This is the fixed front piece of an extending right-hand rack rail that carries 392 N of a 2U UPS; 30,000 are needed a year, for dry rooms after cold storage. Measured from the midpoint of two 9.5 mm square post holes, reached only from in front, 31.75 mm apart vertically on the post's rear face, the UPS has its side 12.5 mm inboard and its underside 19.3 to 22.2 mm below, and its centre of mass is 250 mm back. A sliding channel, 38.9 mm high about the datum and 7.45 to 1.35 mm inboard, starts 35 mm back, closes against this piece 456 mm back and travels 295 mm rearward, where it presses 455 N down and 545 N up; there its sprung tongue, 10 mm high and 1.5 mm thick, must be caught 406 mm back, under a panel raised 1.8 mm outward.

The piece must hold the UPS inboard and guide a channel outboard. I make both from one 2 mm S355 sheet in a progressive die, fold the ledge in a second tool, and zinc plate it.

The web's inner face is 9.7 mm inboard, 2.8 mm clear of the UPS. Its lower edge turns inward as a 22.5 mm ledge, whose top lies 19.6 mm below the datum. Five hooks, cut from the web and level with the ledge, carry the channel with 0.15 mm of play and turn up outside it with 0.25 mm. Six legs beside them hold the ledge.

The top flange takes the 545 N. It turns down as a lip over the last 139 mm, where the extended channel still engages. Round reliefs 6 mm wide end the long bends.

No nut can be held behind the post, so the front flange has two M6 collars with holes 3.8 mm long. A tab in the web stands out 1.5 mm to catch the tongue. It is pushed out after the channel is in.

The part in FreeCAD (millimetres):

```python
"""Front member right.

x runs outboard from the web's inner face, y rearward from the post's rear face, z up from the ledge's underside.
The midpoint of the two post holes is at x = 9.7, y = 0, z = 21.6.
"""

from math import cos, radians, sin, tan
import FreeCAD as App
import Part
from FreeCAD import Vector

BEND = 0.8  # inside radius, in thicknesses
T = 2
R = BEND * T
RO = R + T
RELIEF = RO + T / 2  # depth of a relief at the end of a bend
CORNER = 1.5
HEIGHT = 43.2
DEPTH = 10.6  # over web, channel and hooks
END = 456  # rear end of this piece, where the closed channel stops against it
THREAD, HOLE_PITCH, HOLE_X = 6, 31.75, 9.7
COLLAR_H = 1.8  # what the metal of a 5.55 bore for a formed thread gives
FLANGE = 17.3  # the die marks L or R between its holes; lettering is left off
LEDGE, LEDGE_FROM = 22.5, 29.5
HOOKS = [(68, 100), (137, 169), (211, 251), (308, 348), (406, 446)]
LEGS = list(zip([LEDGE_FROM] + [y + T for _, y in HOOKS], [y - T for y, _ in HOOKS] + [END]))
HOOK_H = 5.7  # the top lip hangs down as far
WINDOW_H = 16.4
TOP_FROM, LIP_FROM = 67, 317
ROOT_RELIEF = 6  # wide and round where ledge and top flange begin, as the web is bent hardest there
COIN_D, COIN_L = 2.2, 4  # a lead-in in the bend of each leg, for the corner of the UPS
STOP_L, STOP_W, STOP_ANGLE = 12, 8, 7
FRONT_STOP = HOOKS[-1][0]
FRONT_STOP_Z = WINDOW_H + STOP_W / 2

X, Y, Z = Vector(1, 0, 0), Vector(0, 1, 0), Vector(0, 0, 1)


def sheet(extrusion, *points):
    """Bent sheet, T thick, whose middle line has these corners, all bent the same way."""
    radius = R + T / 2
    bends = []
    for before, corner, after in zip(points, points[1:], points[2:]):
        u, v = (before - corner).normalize(), (after - corner).normalize()
        half = u.getAngle(v) / 2
        inward = (u + v).normalize()
        centre = corner + inward * (radius / sin(half))
        first = (corner + u * (radius / tan(half)) - centre) * (1 / radius)
        last = (corner + v * (radius / tan(half)) - centre) * (1 / radius)
        bends.append((centre, first, inward * -1, last))
    start, end = bends[0][1] * (T / 2), bends[-1][3] * (T / 2)

    # Along the outside of the bends, and back along the inside
    section = []
    at = points[0] + start
    for centre, first, middle, last in bends:
        a, b, c = centre + first * RO, centre + middle * RO, centre + last * RO
        section += [Part.LineSegment(at, a), Part.Arc(a, b, c)]
        at = c
    section.append(Part.LineSegment(at, points[-1] + end))
    section.append(Part.LineSegment(points[-1] + end, points[-1] - end))
    at = points[-1] - end
    for centre, first, middle, last in reversed(bends):
        a, b, c = centre + last * R, centre + middle * R, centre + first * R
        section += [Part.LineSegment(at, a), Part.Arc(a, b, c)]
        at = c
    section.append(Part.LineSegment(at, points[0] - start))
    section.append(Part.LineSegment(points[0] - start, points[0] + start))
    wire = Part.Wire([curve.toShape() for curve in section])
    return Part.Face(wire).extrude(extrusion)


def across(y0, y1, *corners):
    """Bent sheet from y0 to y1, with the x and z of its corners across the rail."""
    return sheet(Y * (y1 - y0), *[Vector(x, y0, z) for x, z in corners])


def slot(middle, reach, width, extrusion):
    """A slot with round ends; reach is the vector from its middle to its tip."""
    to_centre = reach * (1 - width / 2 / reach.Length)
    side = reach.cross(extrusion).normalize() * (width / 2)
    a, b = middle + to_centre + side, middle + to_centre - side
    c, d = middle - to_centre - side, middle - to_centre + side
    outline = [
        Part.Arc(a, middle + reach, b),
        Part.LineSegment(b, c),
        Part.Arc(c, middle - reach, d),
        Part.LineSegment(d, a),
    ]
    wire = Part.Wire([curve.toShape() for curve in outline])
    return Part.Face(wire).extrude(extrusion)


def edges_along(shape, axis):
    """The straight edges of the shape that are parallel to the axis."""
    return [
        e
        for e in shape.Edges
        if isinstance(e.Curve, Part.Line) and e.Curve.Direction.cross(axis).Length < 1e-6
    ]


top, outer = HEIGHT - T / 2, DEPTH - T / 2

# Web and front flange
member = sheet(
    Z * HEIGHT, Vector(FLANGE, T / 2, 0), Vector(T / 2, T / 2, 0), Vector(T / 2, END, 0)
)
member = member.makeFillet(
    CORNER, [e for e in edges_along(member, Y) if e.CenterOfMass.x > FLANGE - 0.1]
)

# Two extruded collars behind the flange's bearing face, and their M6 holes with drawn-in mouths
for z in (HEIGHT / 2 - HOLE_PITCH / 2, HEIGHT / 2 + HOLE_PITCH / 2):
    hole = Vector(HOLE_X, 0, z)
    member = member.fuse(Part.makeCylinder((THREAD + T) / 2, COLLAR_H, hole + Y * T, Y))
    member = member.cut(Part.makeCylinder(THREAD / 2, T + COLLAR_H, hole, Y))
    member = member.cut(Part.makeCone(THREAD / 2 + T / 3, THREAD / 2, T / 3, hole, Y))

# Room for the two long bends, their reliefs, and the windows that the hooks are cut from
for y, z in ((LEDGE_FROM, 0), (TOP_FROM, HEIGHT)):
    member = member.cut(Part.makeBox(T, END - y, 2 * RO, Vector(0, y, z - RO)))
    member = member.cut(
        slot(Vector(0, y - ROOT_RELIEF / 2, z), Z * RELIEF, ROOT_RELIEF, X * T)
    )
for y0, y1 in HOOKS:
    window = Part.makeBox(T, y1 - y0 + 2 * T, 2 * WINDOW_H, Vector(0, y0 - T, -WINDOW_H))
    member = member.cut(window.makeFillet(T / 2, edges_along(window, X)))

# Stop tab, pushed out once the channel is in; the slit below it is part of the window
member = member.cut(
    Part.makeBox(
        T, STOP_L + 1.5 * T, STOP_W + T, Vector(0, FRONT_STOP - T, WINDOW_H - T / 2)
    )
)
member = member.cut(
    slot(
        Vector(0, FRONT_STOP + STOP_L / 2, FRONT_STOP_Z + (STOP_W + T) / 2),
        Y * (STOP_L / 2 + T),
        T,
        X * T,
    )
)
root = FRONT_STOP + STOP_L
tip = Vector(
    T / 2 + STOP_L * sin(radians(STOP_ANGLE)),
    root - STOP_L * cos(radians(STOP_ANGLE)),
    WINDOW_H,
)
parts = [
    sheet(Z * STOP_W, Vector(T / 2, root + T, WINDOW_H), Vector(T / 2, root, WINDOW_H), tip)
]

# Ledge, on six legs
ledge = Part.makeBox(LEDGE - R, END - LEDGE_FROM, T, Vector(-LEDGE, LEDGE_FROM, 0))
ledge = ledge.makeFillet(
    CORNER, [e for e in edges_along(ledge, Z) if e.CenterOfMass.x < -LEDGE + 0.1]
)
for y0, y1 in HOOKS:
    for y in (y0 - T / 2, y1 + T / 2):
        ledge = ledge.cut(slot(Vector(0, y, 0), X * (RELIEF - T), T, Z * T))
parts.append(ledge)
for y0, y1 in LEGS:
    leg = across(y0, y1, (T - RELIEF, T / 2), (T / 2, T / 2), (T / 2, RELIEF))
    coin = Part.makeCone(
        COIN_D / 2, COIN_D / 4, COIN_L, Vector(-0.4 * COIN_D, y0, T + 0.4 * COIN_D), Y
    )
    parts.append(leg.cut(coin))

# Hooks, level with the ledge
for y0, y1 in HOOKS:
    parts.append(across(y0, y1, (-R, T / 2), (outer, T / 2), (outer, HOOK_H)))

# Top flange, flat in front and turned down as a lip at the rear
flange = across(TOP_FROM, LIP_FROM, (T / 2, HEIGHT - RELIEF), (T / 2, top), (DEPTH, top))
flange = flange.makeFillet(
    CORNER,
    [
        e
        for e in edges_along(flange, Z)
        if e.CenterOfMass.x > DEPTH - 0.1 and e.CenterOfMass.y < TOP_FROM + 0.1
    ],
)
parts.append(flange)
parts.append(
    across(
        LIP_FROM,
        END,
        (T / 2, HEIGHT - RELIEF),
        (T / 2, top),
        (outer, top),
        (outer, HEIGHT - HOOK_H),
    )
)
member = member.multiFuse(parts)
member = member.cut(
    slot(Vector(DEPTH, LIP_FROM - T / 2, HEIGHT), X * RELIEF, T, Z * -T)
)

result = member.removeSplitter()
Part.show(result)
```
